The deck closes the base of a shop robot and carries its 22 kg mast; 200 a year. From the robot's centre, x forward and y left:

- The surrounding cover leaves an opening with front and rear arcs of radius 267.7, and flats 484 apart at x = 20 that close in by 3° each way.
- M6 nuts below: (±100, ±140), (−168, ±50).
- Cover lugs below, M4: radius 254.5, at 45° to the axes.
- Skirt screws far below, driven from above: radius 246.5, at ±17° and ±50° from front and rear.
- Mast foot, M5: x = ±75 at y = −25, 25 and 125; x = ±25 at y = 125. A push puts 114 N m on it.
- 80 mm fan at (0, −85), M4 on a 71.5 square; cable grommet for a 30 mm hole at (−205, 0).
- Circuit board, M3: x = −158 and −98, y = ±40.

Computers with M5 feet on a 50 mm pitch also stand here. Covers slide over the top, so screws from above must lie flush.

Nearly everything on the deck is screwed from above, and nuts underneath could not be reached once the base is closed. The plate is therefore thick enough to be tapped: 9.53 mm 6061-T6. A 16 mm M5 screw through an 8 mm mast foot gets 8 mm of thread. The push loads the rows 150 mm apart with 114,000/150 = 760 N, shared by two screws at worst.

A field of M5 holes at 50 mm pitch takes the mast foot and the computers, and lets units be moved later. It leaves out the places near the fan, the grommet and the cover screws.

The outline is laser cut about 1 mm inside the cover's opening, and its edges are broken by 0.3 mm. The holes for the M6 screws and for the cover lugs are countersunk, so the covers slide over them. Eight 10 mm holes let a long driver down to the skirt's screws. The plate is anodised black, since its edge can be seen.

The part in CadQuery (millimetres):

```python
"""Deck."""

import math
import cadquery as cq

FRONT, REAR = 1, -1
CLEAR = {3: 3.4, 4: 4.5, 5: 5.5, 6: 6.6, 8: 9}  # clearance holes, ISO 273 medium
SUNK_HEAD = 2.24  # head of an ISO 10642 screw, in diameters
EDGE_BREAK = 0.3
SLAB = 9.53
WALL = 3
CROWN = 8  # the base covers' heaviest sheet: a formed crown may stay so thick, and it grows outward
BASE_R, BASE_HALF, BASE_SPLIT, BASE_CORNER = 279.5, 254, 20, 45
BASE_TAPER = 3  # draft of the flats
SKIRT_INSET = CROWN  # the band passes over the skirt's crown
LUG_SCREW = 22
SKIRT_LUGS, BAND_LUGS = (-50, -17, 17, 50), (-45, 45)  # degrees from the middle of each half
DRIVER_HOLE = 10  # over each skirt screw
DECK_INSET = 12.7
BOX_X, BOX_Y = 150, 122  # half the battery box, inside
SIDE_NUT, END_NUT, NUT_OUT = 100, 50, 18  # M6 nuts in the flanges
DECK_FAN = (0, -85)
DECK_GROMMET, DECK_GROMMET_D = (-205, 0), 30
GRID, GRID_MARGIN = 50, 16  # M5 holes in the deck
BOARD_EDGE = 5
TRIGGER_BOARD = (90, 70)
TRIGGER_X = -128
FAN = 80
FAN_HOLES = 71.5
FAN_BORE = 76.4


def sin(degrees):
    return math.sin(math.radians(degrees))


def cos(degrees):
    return math.cos(math.radians(degrees))


def square(u, v, at=(0, 0)):
    """The four corners of a hole pattern u by v."""
    return [(at[0] + i * u / 2, at[1] + j * v / 2) for i in (-1, 1) for j in (-1, 1)]


def half_outline(form, split, way, inset=0):
    """The points of one half of a cover's plan, down each side: the split, then the corner's start, middle and end."""
    reach, bow, half, corner, taper = form
    out, along = cq.Vector(sin(taper), cos(taper)), cq.Vector(cos(taper), -sin(taper))
    hub = cq.Vector(reach - way * split - bow, 0)
    side = half * cos(taper) - hub.dot(out)
    centre = hub + out * (side - corner) + along * math.sqrt((bow - corner) ** 2 - (side - corner) ** 2)
    spoke = (centre - hub).normalized()
    points = [cq.Vector(0, half - inset / cos(taper))] + [centre + v * (corner - inset) for v in (out, (out + spoke).normalized(), spoke)]
    left, right = ([(split + way * p.x, hand * p.y) for p in points] for hand in (way, -way))
    return left, right


BASE_FORM = (BASE_R, BASE_R, BASE_HALF, BASE_CORNER, BASE_TAPER)


def whole_plan(form, split, inset):
    plan = cq.Workplane("XY").moveTo(*half_outline(form, split, FRONT, inset)[1][0])
    for way in (FRONT, REAR):
        left, right = half_outline(form, split, way, inset)
        plan = (
            plan.lineTo(*right[1])
            .threePointArc(right[2], right[3])
            .threePointArc((way * (form[0] - inset), 0), left[3])
            .threePointArc(left[2], left[1])
            .lineTo(*left[0])
        )
    return plan.close()


def board_holes(size, at=(0, 0)):
    return square(size[0] - 2 * BOARD_EDGE, size[1] - 2 * BOARD_EDGE, at)


def round_base(degrees, radius):
    return (radius * cos(degrees), radius * sin(degrees))


LUG_ANGLES = {"skirt": [turn + a for turn in (0, 180) for a in SKIRT_LUGS], "band": [turn + a for turn in (0, 180) for a in BAND_LUGS]}
LUG_RADIUS = {"skirt": BASE_R - SKIRT_INSET - WALL, "band": BASE_R - WALL}
LUG_HOLES = {cover: [round_base(a, LUG_RADIUS[cover] - LUG_SCREW) for a in LUG_ANGLES[cover]] for cover in LUG_ANGLES}
DECK_SCREWS = square(2 * SIDE_NUT, 2 * (BOX_Y + NUT_OUT)) + [(-BOX_X - NUT_OUT, i * END_NUT) for i in (-1, 1)]
TRIGGER_HOLES = [(TRIGGER_X - v, u) for u, v in board_holes(TRIGGER_BOARD)]
DECK_GRID = [(x, y) for x in range(-225, 226, GRID) for y in range(-225, 226, GRID) if math.hypot(x, y) < BASE_R - DECK_INSET - GRID_MARGIN and abs(y) < BASE_HALF - DECK_INSET - GRID_MARGIN - 1
             and all(math.dist((x, y), p) > room for p, room in [(DECK_FAN, FAN * 0.6), (DECK_GROMMET, DECK_GROMMET_D), *[(p, GRID_MARGIN) for p in LUG_HOLES["band"] + LUG_HOLES["skirt"] + square(FAN_HOLES, FAN_HOLES, DECK_FAN)]])]
DECK_TAPS = {5: DECK_GRID, 4: square(FAN_HOLES, FAN_HOLES, DECK_FAN), 3: TRIGGER_HOLES}

deck = whole_plan(BASE_FORM, BASE_SPLIT, DECK_INSET).extrude(SLAB).faces("|Z").edges().chamfer(EDGE_BREAK)
for d, points in [(FAN_BORE, [DECK_FAN]), (DECK_GROMMET_D, [DECK_GROMMET]), (DRIVER_HOLE, LUG_HOLES["skirt"]), *DECK_TAPS.items()]:
    deck = deck.faces(">Z").workplane(origin=(0, 0, SLAB)).pushPoints(points).hole(d)
for m, points in ((6, DECK_SCREWS), (4, LUG_HOLES["band"])):
    deck = deck.faces(">Z").workplane(origin=(0, 0, SLAB)).pushPoints(points).cskHole(CLEAR[m], m * SUNK_HEAD, 90)

result = deck
```
